This is the axle on which a patrol robot's free front wheel turns. It stands out from the steering knuckle, a steel block 36 mm deep fore and aft. Datum: the axle's centre on the knuckle's outer face, z outward.

The upright kingpin's bushes, 19 mm outside, have their axis at z = −38, and the knuckle can be bored to suit the axle. Two bearings, 20 mm bore and 12 mm wide, have their inner rings at z = 3 to 15 and 29 to 41, with a loose sleeve between. Outside them come a 5 mm washer and an M12 lock nut, 14.4 mm high, which clamp the rings. The wheel's cap leaves room to z = 70.

Worst case, on a hump in a bend: 1.1 kN upward at z = 17, with 0.9 kN sideways at the tyre's foot, 180 mm below. Wet; 120 a year.

The side force rules: 0.9 × 180 + 1.1 × 17 = 181 N m at the knuckle's face. On 20 mm that is about 230 MPa, so I take heat-treated 42CrMo4, turned and zinc plated.

The root is 20.03 mm across, a press fit, and goes 19 mm deep, which leaves metal between it and the kingpin's bushes. A 5 mm cross hole at z = −9 takes a pin that locks it. The hole runs fore and aft, along the neutral line of this bending.

A 26 mm collar, 3 mm thick, bears on the knuckle and puts the first bearing at z = 3. The 19.98 mm seat lets the inner rings slide on. It ends at z = 40, 1 mm inside the outer bearing's end face, so the nut clamps the rings and not the shoulder. The M12 thread runs to z = 64, past the nut and short of the cap.

The corners on both sides of the collar lie just where the bending is greatest, and if they were sharp, a fatigue crack would start there. Both have a 0.5 mm radius, which the bearing's own rounded corner, 0.6 mm at least, clears. I ask the knuckle's designer for a 1 mm chamfer at the mouth of the bore; without it the collar would ride on its radius and not bear on the knuckle's face.

The model, in build123d:

```python
"""Stub axle. Its collar bears on z = 0. As fitted, z points outward and x forward, so RIGHT here runs fore and aft."""

from build123d import *

UP = (0, 0, 1)
RIGHT = (1, 0, 0)
FORE = (0, 1, 0)
PITCH = {3: 0.5, 4: 0.7, 5: 0.8, 6: 1, 8: 1.25, 10: 1.5, 12: 1.75}  # ISO 261
SLIP = 0.02
HUB_END = 299
AXLE_D = 20
AXLE_THREAD = 12
AXLE_TIP = 322
DOWEL_D = 5
KINGPIN_X = 220
KNUCKLE_OUT = 38
STUB_IN = 19
STUB_COLLAR = 3
STUB_PIN_X = 29
STUB_PRESS = 0.03
STUB_FILLET = 0.5  # clears the bearing's corner, and a 1 mm chamfer at the mouth of the knuckle's bore
FROM_BASE = (Align.CENTER, Align.CENTER, Align.MIN)


def spot(point=(0, 0, 0), way=UP, x=None):
    """A place whose z points that way."""
    return Location(Plane(point, x or (FORE if abs(way[0]) > 0.9 else RIGHT), way))


def shape(outline, r=0.0, plane=Plane.XY):
    """Sketch of a polygon with rounded corners."""
    turn = sum(a[0] * b[1] - a[1] * b[0] for a, b in zip(outline, [*outline[1:], outline[0]]))
    with BuildSketch(plane) as sketch:
        Polygon(*(outline if turn > 0 else outline[::-1]), align=None)
        if r:
            fillet(sketch.vertices(), r)
    return sketch.sketch


def boss(points, way, d, length, mode=Mode.ADD):
    with Locations(*(spot(p, way) for p in points)):
        Cylinder(d / 2, length, align=FROM_BASE, mode=mode)


def drill(points, way, d, depth):
    boss(points, way, d, depth, Mode.SUBTRACT)


def spin(outline, r=0.0, mode=Mode.ADD):
    """Revolves an outline of (radius, z) about z."""
    revolve(shape(outline, r, Plane.XZ), Axis.Z, mode=mode)


def turned(start, outside, bore=(), edge=0.5):
    """A turned body. outside and bore are steps of (diameter, z where it ends); outer edges get a lead-in chamfer."""
    def wall(steps):
        return [(d / 2, z) for (d, end), begin in zip(steps, [start, *(z for _, z in steps)]) for z in (begin, end)]

    corners = [Vector(p) for p in wall(outside) + wall(bore or [(0, outside[-1][1])])[::-1]]
    outline = []
    for a, p, b in zip(corners[-1:] + corners, corners, corners[1:] + corners[:1]):
        broken = edge and p.X > 0 and (p - a).cross(b - p).Z > 0 and min((p - a).length, (b - p).length) > 2.1 * edge
        outline += [p + (q - p).normalized() * edge for q in (a, b)] if broken else [p]
    spin([(p.X, p.Y) for p in outline])


def thread_end(d, start, end):
    """Steps of a thread on a shaft's end, with its relief at the shoulder."""
    return [(round(d - 1.6 * PITCH[d], 1), start + 3), (d, end)]


face = KINGPIN_X + KNUCKLE_OUT
shoulder = HUB_END - 1 - face
with BuildPart() as stub:
    turned(-STUB_IN, [(AXLE_D + STUB_PRESS, 0), (26, STUB_COLLAR), (AXLE_D - SLIP, shoulder), *thread_end(AXLE_THREAD, shoulder, AXLE_TIP - face)])
    fillet([e for e in stub.edges().filter_by(GeomType.CIRCLE) if round(e.center().Z, 3) in (0, STUB_COLLAR) and e.radius < AXLE_D / 2 + 1], STUB_FILLET)  # both sides of the collar
    drill([(-AXLE_D, 0, STUB_PIN_X - KNUCKLE_OUT)], RIGHT, DOWEL_D, 2 * AXLE_D)

result = stub.part
```
